The shell is the stiff base of a bicycle saddle, between a soft pad and two steel rails. Distances are from the middle between the rails where the post clamps them, at the height of their centres.

- Rails: 7 mm rod whose ends point straight up. The front ends are 5.5 mm to each side, 138 mm ahead, and reach 30 mm high. The rear ones are 32 mm to each side, 56 mm behind, and reach 38 mm high.
- The rails' bends scatter by up to 0.5 mm.
- The pad covers the whole top. Its underside is about 262 mm long and 134 mm wide, widest about 37 mm behind the datum, with a channel along the middle. Its lower edge lies 14 mm up.
- A rider's 1,100 N falls mostly on the rear half.
- Sun, rain and frost.
- Quantity: 10,000 a year.

A double-curved shell with four rail seats, 10,000 times a year, is a job for injection moulding. PA6 with 30% glass is stiff enough to span between the rails and, in a black, UV-stabilised grade, stands weather.

The top follows the pad's underside, channel included. The wall is 3.5 mm on top and thins to about 2 mm at the rim.

Each rail end sits in a moulded socket 10 mm deep. The sockets are 8 mm wide for a 7 mm rod, so they accept the scatter of the bends, and epoxy fills the rest. Inside and outside they taper slightly, so they leave the mould. Their upper ends are closed, so the load presses on a floor and doesn't rely on the glue. If the two rear sockets take it all, that is 550 N on the rod's 38 mm², or 14 MPa.

The part in FreeCAD (millimetres):

```python
"""Saddle shell. z = 0 is its rim, 14 mm above the datum between the rails; y points to the rear."""

import FreeCAD as App
import Part
from FreeCAD import Vector

RAIL_X = 22
PAD_T = 7
SHELL_T = 3
RIM_Z = 14
RAIL = [(5.5, -138, 30, 0), (5.5, -138, 6, 13), (RAIL_X, -50, 0, 30), (RAIL_X, 32, 0, 16), (32, 56, 8, 16), (32, 56, 38, 0)]
RAIL_SOCKET = 8
SOCKET_L = 10
SADDLE = [(-184, 11, 14, 0), (-174, 17, 23, 0), (-155, 20.5, 27, 0), (-120, 23, 29, 0.5), (-80, 28, 30, 2), (-45, 37, 31, 3.5),
          (-15, 53, 32, 4.5), (15, 67, 34, 5), (40, 71, 36, 6), (62, 66, 37, 7), (78, 55, 34, 10), (88, 38, 25, 12)]  # y, half width, height, channel
SIDES = (1, -1)


def saddle_dome(depth):
    """The saddle's skin, or the face that lies a depth under it."""
    sections, (nose, tail) = [], (SADDLE[0][0], SADDLE[-1][0])
    for y, half, high, channel in SADDLE:
        along = (2 * y - nose - tail) / (tail - nose)
        w, h, y = max(half - 0.6 * depth, 3), high - depth * (0.75 if abs(along) == 1 else 1), y - 0.7 * depth * along
        arc = [(w, -2), (0.93 * w, 0.42 * h), (0.72 * w, 0.8 * h), (0.42 * w, 0.97 * h), (0.2 * w, h - 0.25 * channel)]
        points = [Vector(x, y - 0.25 * z * along**3, z) for x, z in (*arc, (0, h - channel), *[(-x, z) for x, z in arc[::-1]])]
        skin = Part.BSplineCurve()
        skin.interpolate(Points=points, Parameters=[0.0, 1.0, 2.0, 3.0, 3.7, 4.3, 4.9, 5.6, 6.6, 7.6, 8.6])
        sections.append(Part.Wire([skin.toShape(), Part.LineSegment(points[-1], points[0]).toShape()]))
    return Part.makeLoft(sections, True, False, False, 8)


SOCKETS = [Vector(s * x, y, z - RIM_Z - SOCKET_L) for x, y, z, _ in (RAIL[0], RAIL[-1]) for s in SIDES]

shell = Part.makeBox(400, 600, 100, Vector(-200, -300, 0))
shell = shell.common(saddle_dome(PAD_T)).cut(saddle_dome(PAD_T + SHELL_T + 0.5))

# The seams face the middle, where the front pair merges
posts = [Part.makeCone(6, 6.6, 25, p).rotated(p, Vector(0, 0, 1), 180 if p.x > 0 else 0) for p in SOCKETS]
sockets = posts[0].multiFuse(posts[1:])
sockets = sockets.common(saddle_dome(PAD_T + 1.5)).fuse(shell).removeSplitter()
for p in SOCKETS:
    sockets = sockets.cut(Part.makeCone(RAIL_SOCKET / 2 + 0.15, RAIL_SOCKET / 2, SOCKET_L, p))

result = sockets
Part.show(result)
```
